Two upright compression springs carry part of a child's weight in a gait trainer, and this part is the seat under them. Their axes are 48 mm apart, their coils are 42 mm outside, and each presses with up to 420 N; a guide inside each spring is held by an M6 screw that comes down on the spring's axis. Below is a bracket 46 mm wide, reaching from 25 mm ahead of the point midway between the springs to 27 mm behind it, with M6 threads 14 mm ahead and 2 mm behind. A draw wire's M3 screw enters from above, 17 mm behind that point, and a guide rail stands 37 mm ahead. Five are made a year.

This is a flat seat with threads, so I cut it by laser from 10 mm 6061-T6 plate and then drill and tap it.

The outline is a slot shape, 94 × 46 mm, with its end arcs centred on the spring axes. That leaves 2 mm of plate round each coil and keeps the front edge 14 mm clear of the rail.

Strength is no issue. Half of one spring's load acts about 13 mm beyond the bracket: 210 × 13 = 2.7 N m, or about 4 MPa. The thickness gives the M6 guide screws up to 10 mm of thread.

The springs' coils pass within 3 mm of the middle line, right over one of the screws to the bracket and close beside the other. Both holes are therefore countersunk to 13.4 mm, so the heads lie flush and the end coils sit flat.

The model, in build123d:

```python
"""Spring plate."""

from functools import cache
from build123d import *

RIGHT, LEFT = -1, 1
SIDES = {RIGHT: "right", LEFT: "left"}
UP = (0, 0, 1)
DOWN = (0, 0, -1)
BASE = (Align.CENTER, Align.CENTER, Align.MIN)
CLEAR = {3: 3.4, 4: 4.5, 5: 5.5, 6: 6.6, 8: 9}
SPRING_X = 24
SPRING_Y = 340
SPRING_D = 42
SPRING_PLATE_T = 10
SPRING_PLATE_BOLTS = (-14, 2)
SPRING_POT = (0, 357)


def facing(spot, way):
    return Plane(spot, z_dir=way).location


def holes(spots, way, d, depth):
    """Plain holes; at a screw's size they are threads right through."""
    with Locations(*[facing(spot, way) for spot in spots]):
        Cylinder(d / 2, depth, align=BASE, mode=Mode.SUBTRACT)


def countersunk(spots, way, d, mouth):
    with Locations(*[facing(spot, way) for spot in spots]):
        Cone(mouth / 2, d / 2, (mouth - d) / 2, align=BASE, mode=Mode.SUBTRACT)


SPRINGS = [(s * SPRING_X, SPRING_Y) for s in SIDES]


@cache
def make_spring_plate():
    with BuildPart() as part:
        with BuildSketch():
            SlotCenterToCenter(2 * SPRING_X, SPRING_D + 4)
        extrude(amount=SPRING_PLATE_T)
        holes([(x, 0, 0) for x, y in SPRINGS], UP, 6, SPRING_PLATE_T)
        holes([(0, SPRING_POT[1] - SPRING_Y, 0)], UP, 3, SPRING_PLATE_T)
        holes([(0, y, 0) for y in SPRING_PLATE_BOLTS], UP, CLEAR[6], SPRING_PLATE_T)
        countersunk([(0, y, SPRING_PLATE_T) for y in SPRING_PLATE_BOLTS], DOWN, CLEAR[6], 13.4)
    return part.part


result = make_spring_plate()
```
